Please design the upper housing of a window cleaning robot, 100,000 a year. Heights are from the glass, x and y from the body's centre, in mm.

- Chassis: seam at z 31, ends of radius 66.5 about x ±75. Its lip has radius 65.45 and reaches z 32.8. Towers with 3.3 holes end at z 33, at (±123.5, ±26) and (0, ±57).
- Tank neck: 56.1 x 20.6 at (72.3, 22.8). A silicone seal 1.5 thick lies round it, 1 to 2.3 under the roof's surface, and is squeezed by 0.35.
- Button: 17.3 across at (-70, 0), with a 20.2 flange under z 72.6 and a 2 wide key on its +x side. Its switch board's top face is at z 64.1, with holes at (-70, ±14).
- Dark window: 35.9 across the body, 14.5 along it, at (-89.7, 0).
- Socket: M8 with 7.4 flats, at (118.5, 0).
- Rope: 4 thick, at (-132.6, 0).
- Sounder: needs slots at (-117, 0).
- Spray guard: 15 sleeve at z 48, pointing 53° from +x about (75, 0).
- Fan motor: reaches z 80.5 at the centre.

Fan air leaves through two hand grips, whose slotted backs are separate pieces that reach from y ±24 out to their seam with the shell at y ±47.5. Users lift 1.05 kg by them, outdoors and wet. Keep below z 95.

At 100,000 a year a mould pays, and ABS gives a tough, clean outer face. The wall is 2 mm, and 1.3 mm round the spray hole. The roof is crowned, with arcs of 320 mm along and 85 mm across, which stiffens it and clears the fan motor.

A slide forms each grip pocket from the side. The pocket stays open at y 47.5, where the slotted back closes it, so the core can form the room behind it with a straight pull.

The spray hole points 53 degrees away from the x axis, in line with neither the mould's opening nor the slides. It is drilled afterwards, 15 mm across.

Six bosses of 5.8 mm stand on the chassis towers, with 2.3 mm pilots for 2.9 mm tapping screws. A 1 mm rib ties each to the rim. A rebate round the rim takes the chassis lip with about 0.13 mm of play a side, so the screws needn't locate the shell. The button's hole ends in a collar that keeps the cap from coming out.

The part in CadQuery (millimetres):

```python
"""Shell."""

import math
import cadquery as cq

WHEEL_X = 75  # each wheel's axis from the middle; the front is -x
BODY_R = 66.5  # radius of the body's ends
SEAM_Z = 31  # where shell and chassis meet
DRAFT = 1  # degrees
PILOT_D = 2.3
BOSS_D = 5.8
SHELL_WALL = 2
KNEE_Z, KNEE_ROUND, RIM_LEAN = 35.8, 3, 0.15  # top of the upright rim
SKIRT_SLOPE = 0.72  # inward for each mm of height
CREASE_TIP_Z, CREASE_SIDE_Z = 56.4, 44  # where the skirt ends and the band begins
BAND_TIP_SLOPE, BAND_SIDE_SLOPE = 1.5, 0.6
BAND_TOP, BAND_ROUND = 79, 6
ROOF_Z, ROOF_LONG_R, ROOF_CROSS_R = 86.3, 320, 85
FLUTE = [(58.9, 52), (62.2, 39.2), (70, 34.8)]  # y, z of the step along each side
SCOOP = [(0, 38.3, 66.4, 0.82), (20, 38.3, 65.9, 0.8), (40, 38.4, 64.4, 0.73), (60, 39, 62.1, 0.61), (80, 41.2, 59.1, 0.46), (100, 51, 55.6, 0.3)]  # x, y and z of the valley, fall of the floor
SCOOP_LEAN, SCOOP_VALLEY, SCOOP_ROUND = 0.33, 6, 2.5
CHANNEL = [(0, 10.5, 1.7), (12.5, 10.4, 1.7), (25, 10, 1.7), (37.5, 9.2, 1.6), (50, 7.6, 1.3), (62.5, 3, -0.6)]  # x, half the floor's width, depth
CHANNEL_FLANK, CHANNEL_ROUND = 0.27, 8
GRIP = [  # y, length, floor, ceiling, and height and radius of the ends of a grip pocket
    (26, 68, 67, 69, 65.4, 1), (30, 75.5, 63.6, 71.4, 65.2, 2.8), (36, 83, 59.7, 75, 65.5, 5.5), (46, 86, 55.3, 80.5, 66.6, 10.8), (62, 88, 53.8, 88, 70.5, 16.2)]
GRIP_ROUND, GRIP_BACK_ROUND = 1.5, 0.9
GRILLE_Y = 47.5  # the back of each grip is a piece of its own, since one mould can't core the room over it
BAY_X, BAY_ROUND = 124, 1.5  # the scoop that the socket stands in
BAY = [(51, 12, 15), (54, 14.4, 20.5), (61, 16.6, 24), (74, 19, 26.5)]  # z, half length, half width
BAY_Z = BAY[0][0]
SOCKET_X = 118.5
SOCKET_D = 8
SOCKET_FLAT = 3.7
ROPE_X, ROPE_D, ROPE_Z, ROPE_NOTCH, ROPE_BACK, ROPE_TUBE_D, ROPE_ROUND = -132.6, 5, 41.3, 10.8, 3.2, 8.6, 0.8
SOUND_X, SOUND_PITCH, SOUND_WIDE, SOUND_LONG = -117, 2.2, 1.1, (3.4, 5, 3.4)
WINDOW_X, WINDOW_LONG, WINDOW_WIDE, WINDOW_SUNK, WINDOW_BEVEL = -89.7, 36, 14.6, 1.1, 1.8
BUTTON_X, BUTTON_D = -70, 17.2
COLLAR_Z, COLLAR_FLARE, COLLAR_FLARE_Z = 72.6, 6, 75.2  # the button's flange stops under this collar, whose bore widens downward, so that the cap can tip
TANK_TOP, TANK_TOP_LONG, TANK_TOP_WIDE = (72.3, 22.8), 56.5, 21
NOZZLE_ANGLE, NOZZLE_Z, NOZZLE_FACE, POD_R, POD_WALL, NOZZLE_HOLE = 53, 48, 54, 10.6, 1.3, 15  # about the rear wheel's axis
JOINT_Z = 33  # top of the rebate for the chassis's lip, and where the bosses of shell and chassis meet
LIP = 1
SHELL_SCREWS = [(sx * 123.5, sy * 26) for sx in (-1, 1) for sy in (-1, 1)] + [(0, -57), (0, 57)]
SHELL_RIBS_X = (-60, -22, 22, 60)
TANK_SEAL_Z, TANK_SEAL_T, TANK_SEAL_SQUEEZE = 0.9, 1.5, 0.35  # in a rebate under the shell's opening, from that depth down
BOARD_T = 1.6
KEY_Z = 62.5
KEY_SCREWS = [(BUTTON_X, -14), (BUTTON_X, 14)]
BOTH_ENDS = [cq.Location((0, 0, 0), (0, 0, 1), 180), cq.Location()]  # front, rear
NOZZLE = cq.Location((WHEEL_X, 0, NOZZLE_Z), (0, 0, 1), NOZZLE_ANGLE)  # x runs out of the nozzle


def lean(high, draft=DRAFT):
    return abs(high) * math.tan(math.radians(draft))


def mirrored(rows):
    """Rows given from the middle outward, continued to the other side."""
    return [(-x, *rest) for x, *rest in rows[:0:-1]] + rows


def placed(tool, places):
    """Copies of a tool at points or locations."""
    return cq.Workplane().pushPoints(places).eachpoint(lambda place: tool.val().moved(place))


def new_edges(body, before, tool):
    """The edges that a tool has just made on the body."""
    edges = cq.Compound.makeCompound(body.edges().vals())
    return body.newObject(edges.cut(*before.edges().vals(), *tool.edges().vals()).Edges())


def peg(d, z0, z1, draft=DRAFT):
    """A round post, d across at z0, that widens toward z1; with a negative draft, the pin that cores a hole."""
    outline = [(0, z0), (d / 2, z0), (d / 2 + lean(z1 - z0, draft), z1), (0, z1)]
    return cq.Workplane("XZ").polyline(outline).close().revolve(360, (0, 0, 0), (0, 1, 0))


def slab(long, wide, z0, z1, draft=DRAFT):
    """A block, long x wide at z0, that widens toward z1."""
    grow = 2 * lean(z1 - z0, draft)
    return (
        cq.Workplane("XY", origin=(0, 0, z0))
        .rect(long, wide)
        .workplane(offset=z1 - z0)
        .rect(long + grow, wide + grow)
        .loft(ruled=True)
    )


def oblong(long, wide, z0, z1, draft=DRAFT):
    """A slab with round ends."""
    grow = 2 * lean(z1 - z0, draft)
    length, width, angle = max(long, wide), min(long, wide), 90 if wide > long else 0
    return (
        cq.Workplane("XY", origin=(0, 0, z0))
        .slot2D(length, width, angle)
        .workplane(offset=z1 - z0)
        .slot2D(length + grow, width + grow, angle)
        .loft(ruled=True)
    )


def arch(radius, x0, x1, foot, draft=DRAFT):
    """A round-topped hood about the x axis whose legs and ends spread down to z = foot; upside down if foot is above."""
    way = math.copysign(1, -foot)
    shoulder = (radius * math.cos(math.radians(draft)), way * radius * math.sin(math.radians(draft)))
    wide = shoulder[0] + lean(foot - shoulder[1], draft)
    ends = slab(x1 - x0, 4 * radius, way * (radius + 1), foot - way, draft)
    return (
        cq.Workplane("YZ", origin=(x0 - 2, 0, 0))
        .moveTo(*shoulder)
        .threePointArc((0, way * radius), (-shoulder[0], shoulder[1]))
        .lineTo(-wide, foot)
        .lineTo(wide, foot)
        .close()
        .extrude(x1 - x0 + 4)
        .intersect(ends.translate(((x0 + x1) / 2, 0, 0)))
    )


def oval_wire(radius, z):
    a, b, c, d = [cq.Vector(sx * WHEEL_X, sy * radius, z) for sx, sy in ((1, -1), (1, 1), (-1, 1), (-1, -1))]
    return cq.Wire.assembleEdges([
        cq.Edge.makeThreePointArc(a, cq.Vector(WHEEL_X + radius, 0, z), b), cq.Edge.makeLine(b, c),
        cq.Edge.makeThreePointArc(c, cq.Vector(-WHEEL_X - radius, 0, z), d), cq.Edge.makeLine(d, a)])


def oval(radius, z0, z1, draft=DRAFT):
    """The body's outline, of that radius at z0, widening toward z1."""
    return cq.Workplane(obj=cq.Solid.makeLoft([oval_wire(radius, z0), oval_wire(radius + lean(z1 - z0, draft), z1)], True))


def roof_z(x):
    """Height of the roof's ridge."""
    return ROOF_Z - ROOF_LONG_R + math.sqrt(ROOF_LONG_R**2 - x * x)


def under_roof(inset):
    """All that lies deeper than inset under the roof: an arc across, swung along."""
    swing_z = ROOF_Z - ROOF_LONG_R
    middle, radius = ROOF_Z - ROOF_CROSS_R, ROOF_CROSS_R - inset
    return (
        cq.Workplane("YZ")
        .moveTo(radius, middle)
        .threePointArc((0, middle + radius), (-radius, middle))
        .close()
        .revolve(80, (0, swing_z, 0), (1, swing_z, 0))
        .rotate((0, 0, swing_z), (0, 1, swing_z), -40)
    )


def band_wire(inset, z=None):
    """The crease over the skirt, or the outline at height z of the band above it. The crease falls from the tips toward the sides."""
    def point(x, angle):
        across_x, across_y = math.cos(math.radians(angle)), math.sin(math.radians(angle))
        reach = abs(x + BODY_R * across_x) / (WHEEL_X + BODY_R)
        crease = CREASE_SIDE_Z + (CREASE_TIP_Z - CREASE_SIDE_Z) * reach**3.6
        slope = BAND_SIDE_SLOPE + (BAND_TIP_SLOPE - BAND_SIDE_SLOPE) * (0.3 * reach**2 + 0.7 * reach**7)
        mean = (slope + SKIRT_SLOPE) / 2
        r = BODY_R - RIM_LEAN - SKIRT_SLOPE * (crease - KNEE_Z) - inset / math.hypot(1, mean)
        crease -= inset * mean / math.hypot(1, mean)
        if z:
            r -= slope * (min(z, BAND_TOP) - crease)
        return cq.Vector(x + r * across_x, r * across_y, z or crease)

    half = [point(WHEEL_X, 30 * k) for k in range(-3, 3)] + [point(WHEEL_X * k / 2, 90) for k in range(2, -2, -1)]
    ring = cq.Edge.makeSpline(half + [cq.Vector(-p.x, -p.y, p.z) for p in half], periodic=True, parameters=list(range(21)))
    cuts = [0, 6, 10, 16, 20]  # where the ends meet the sides
    return cq.Wire.assembleEdges([ring.trim(a, b) for a, b in zip(cuts, cuts[1:])])


def valley(x, points, radius, inset, closing):
    """An outline across the body at x, over a rounded valley through three points (left, bottom, right), sunk by inset."""
    a, b, c = [cq.Vector(*p) for p in points]
    u, v = (a - b).normalized(), (c - b).normalized()
    half = u.getAngle(v) / 2
    up = (u + v).normalized()
    sunk = up * (-inset / math.sin(half))
    a, b, c = a + sunk, b + sunk, c + sunk
    r = radius + inset
    start, end = b + u * (r / math.tan(half)), b + v * (r / math.tan(half))
    middle = b + up * (r / math.sin(half) - r)
    return (
        cq.Workplane("YZ", origin=(x, 0, 0))
        .moveTo(a.x, a.y)
        .lineTo(start.x, start.y)
        .threePointArc((middle.x, middle.y), (end.x, end.y))
        .lineTo(c.x, c.y)
        .lineTo(*closing)
        .close()
    )


def scoop(inset):
    sections = [
        valley(x, [(y - 30 * SCOOP_LEAN, z + 30), (y, z), (y + 35, z - 35 * fall)], SCOOP_VALLEY, inset, (y + 35, z + 30)).val()
        for x, y, z, fall in mirrored(SCOOP)]
    return cq.Workplane(obj=cq.Solid.makeLoft(sections))


def flute(inset):
    return valley(0, FLUTE, 2, inset, (FLUTE[2][0], FLUTE[0][1])).extrude(2 * WHEEL_X, both=True)


def channel(inset):
    sections = []
    for x, half, depth in mirrored(CHANNEL):
        z = roof_z(x) - depth - inset
        edge = z - half**2 / (2 * ROOF_CROSS_R)
        sections.append(
            cq.Workplane("YZ", origin=(x, 0, 0))
            .moveTo(-half, edge)
            .threePointArc((0, z), (half, edge))
            .lineTo(half + 15, edge + 15 * CHANNEL_FLANK)
            .lineTo(-half - 15, edge + 15 * CHANNEL_FLANK)
            .close()
            .val()
        )
    return cq.Workplane(obj=cq.Solid.makeLoft(sections))


def grip(inset):
    sections = []
    for k, (y, length, floor, ceiling, z, radius) in enumerate(GRIP):
        grow = inset * (1.15 if k else 0.6)
        x, r = length / 2 - radius, radius + grow
        ends = []
        for side, middle in ((1, ceiling + grow), (-1, floor - grow)):  # each runs into the round ends
            fall = 2 * math.atan((middle - side * r - z) / x)
            ends.append((x + side * r * math.sin(fall), z + side * r * math.cos(fall)))
        top, bottom = ends
        sections.append(
            cq.Workplane("XZ", origin=(0, y - (0 if k else inset), 0))
            .moveTo(-top[0], top[1])
            .threePointArc((0, ceiling + grow), top)
            .threePointArc((x + r, z), bottom)
            .threePointArc((0, floor - grow), (-bottom[0], bottom[1]))
            .threePointArc((-x - r, z), (-top[0], top[1]))
            .close()
            .val()
        )
    return cq.Workplane(obj=cq.Solid.makeLoft(sections)).faces("<Y").edges().fillet(GRIP_BACK_ROUND + inset / 2)


def between(y0, y1):
    """A slice along the body."""
    return cq.Workplane().box(2 * WHEEL_X, y1 - y0, 2 * ROOF_Z, centered=(True, False, False)).translate((0, y0, 0))


def bay(inset):
    sections = []
    for k, (z, long, wide) in enumerate(BAY):
        grow = inset * (1.1 if k else 0.5)
        middle = cq.Vector(BAY_X, 0, z - (0 if k else inset))
        sections.append(cq.Wire.makeEllipse(long + grow, wide + grow, middle, cq.Vector(0, 0, 1), cq.Vector(1, 0, 0)))
    return cq.Workplane(obj=cq.Solid.makeLoft(sections))


def skin(inset):
    """The shell as one solid; with an inset, the room inside it, which reaches to the grilles' seams."""
    pocket = grip(inset).intersect(between(GRILLE_Y, BODY_R)) if inset else grip(0)
    rim = [oval_wire(BODY_R - inset, SEAM_Z - inset), oval_wire(BODY_R - RIM_LEAN - inset, KNEE_Z - inset / 3)]
    band = [band_wire(inset), band_wire(inset, BAND_TOP), band_wire(inset, ROOF_Z + 4)]
    body = cq.Workplane(obj=cq.Solid.makeLoft(rim + band, True))
    if not inset:
        body = body.edges().filter(lambda e: abs(e.Center().z - KNEE_Z) < 0.01).fillet(KNEE_ROUND)

    roof = under_roof(inset)
    roofed = body.intersect(roof)
    body = roofed if inset else new_edges(roofed, body, roof).fillet(BAND_ROUND)

    for cutter, places, radius in ((scoop(inset), BOTH_ENDS, SCOOP_ROUND), (flute(inset), BOTH_ENDS, 0), (pocket, BOTH_ENDS, GRIP_ROUND),
                                   (channel(inset), [cq.Location()], CHANNEL_ROUND), (bay(inset), [cq.Location()], BAY_ROUND)):
        tool = placed(cutter, places)
        carved = body.cut(tool)
        body = new_edges(carved, body, tool).fillet(radius) if radius and not inset else carved

    pod = inset * POD_WALL / SHELL_WALL
    body = body.union(placed(arch(POD_R - pod, 30, NOZZLE_FACE + 1 - pod, -8), [NOZZLE]))
    body = body.cut(placed(arch(POD_R + 0.4 + pod, NOZZLE_FACE + 0.2 - pod, 75, 15), [NOZZLE]))

    notch = oblong(30 + 2 * inset, ROPE_NOTCH + 2 * inset, ROPE_Z - inset, 60, 2).translate((ROPE_X + ROPE_BACK - 15, 0, 0))
    notched = body.cut(notch)
    if inset:
        return notched
    return new_edges(notched, body, notch).filter(lambda e: e.Center().z > ROPE_Z + 0.5).fillet(ROPE_ROUND)


def tank_neck(grow):
    """The part of the tank that stands in the shell's opening, larger by grow a side."""
    return oblong(TANK_TOP_LONG - 0.4 + 2 * grow, TANK_TOP_WIDE - 0.4 + 2 * grow, 84, 56, 0.5).translate((*TANK_TOP, 0))


def shell_openings():
    """For tank, button, sounder, rope and socket."""
    keyway = slab(4, 2.4, COLLAR_Z + 2.5, COLLAR_Z - 1).translate((BUTTON_D / 2 + 1, 0, 0))
    button = (
        peg(BUTTON_D + 0.3, 82, COLLAR_Z - 1, 0.5)
        .union(peg(BUTTON_D + 0.3, COLLAR_FLARE_Z, COLLAR_Z - 1, COLLAR_FLARE))
        .union(keyway)
    )
    socket = peg(SOCKET_D + 0.2, BAY_Z + 1, BAY_Z - 3, 0).intersect(slab(SOCKET_D + 1, 2 * SOCKET_FLAT + 0.2, BAY_Z + 1, BAY_Z - 3, 0))
    return [oblong(TANK_TOP_LONG, TANK_TOP_WIDE, 84, 58, 0.5).translate((*TANK_TOP, 0)),
            tank_neck(TANK_SEAL_T - TANK_SEAL_SQUEEZE).intersect(under_roof(TANK_SEAL_Z)),
            button.translate((BUTTON_X, 0, 0)),
            *[oblong(long, SOUND_WIDE, 58, 67, 0.5).translate((SOUND_X, (k - 1) * SOUND_PITCH, 0)) for k, long in enumerate(SOUND_LONG)],
            peg(ROPE_D, ROPE_Z + 1, JOINT_Z - 1, 0.5).translate((ROPE_X, 0, 0)),
            socket.translate((SOCKET_X, 0, 0))]


def shell_pilots():
    """Holes for the tapping screws, cored up to the wall.."""
    return ([peg(PILOT_D, JOINT_Z, JOINT_Z + (15 if x else 13), -0.5).translate((x, y, 0)) for x, y in SHELL_SCREWS]
            + [peg(PILOT_D, KEY_Z + BOARD_T, KEY_Z + 12.3, -0.5).translate((x, y, 0)) for x, y in KEY_SCREWS])


def moulded_shell():
    inner_r = BODY_R - SHELL_WALL
    boss_ribs = [
        cq.Location((x, y, 0), (0, 0, 1), math.degrees(math.atan2(y, x - max(-WHEEL_X, min(x, WHEEL_X))))) * cq.Location((8, 0, 0))
        for x, y in SHELL_SCREWS]
    rim_ribs = [(x, side * inner_r) for x in SHELL_RIBS_X for side in (-1, 1)]
    room = (
        skin(SHELL_WALL)
        .cut(placed(peg(BOSS_D, JOINT_Z, 60, 0.5), SHELL_SCREWS))
        .cut(placed(slab(12, 1, JOINT_Z + 0.3, 56, 0.5), boss_ribs))  # a rib ties each boss to the rim
        .cut(placed(slab(1, 7, JOINT_Z + 0.3, 48, 0.5), rim_ribs))
        .cut(peg(ROPE_TUBE_D, JOINT_Z, ROPE_Z).translate((ROPE_X, 0, 0)))
        .cut(placed(peg(BOSS_D, KEY_Z + BOARD_T, 80, 0.5), KEY_SCREWS))
        .cut(peg(BUTTON_D + 3.2, COLLAR_Z, 82).translate((BUTTON_X, 0, 0)))
    )

    body = skin(0)
    window = oblong(WINDOW_WIDE, WINDOW_LONG, 64, 80, 0.5).translate((WINDOW_X, 0, 0))
    shell = body.cut(window)
    edges = new_edges(shell, body, window)
    # a chamfer's first length lies on the first face of its edge; the bevel's width belongs on the roof
    first = edges.val().ancestors(shell.val(), "Face").Faces()[0]
    if first.geomType() == "TORUS":
        shell = edges.chamfer(WINDOW_BEVEL, WINDOW_SUNK)
    else:
        shell = edges.chamfer(WINDOW_SUNK, WINDOW_BEVEL)

    openings = cq.Workplane().newObject([tool.val() for tool in shell_openings() + shell_pilots()])
    return (
        shell.cut(room)
        .cut(oval(BODY_R - LIP + 0.05, JOINT_Z, SEAM_Z - 1))  # rebate for the chassis's lip
        .cut(openings)
    )


nozzle_hole = cq.Workplane("YZ", origin=(NOZZLE_FACE - 3, 0, 0)).circle(NOZZLE_HOLE / 2).extrude(4)

result = moulded_shell().cut(placed(nozzle_hole, [NOZZLE]))
```
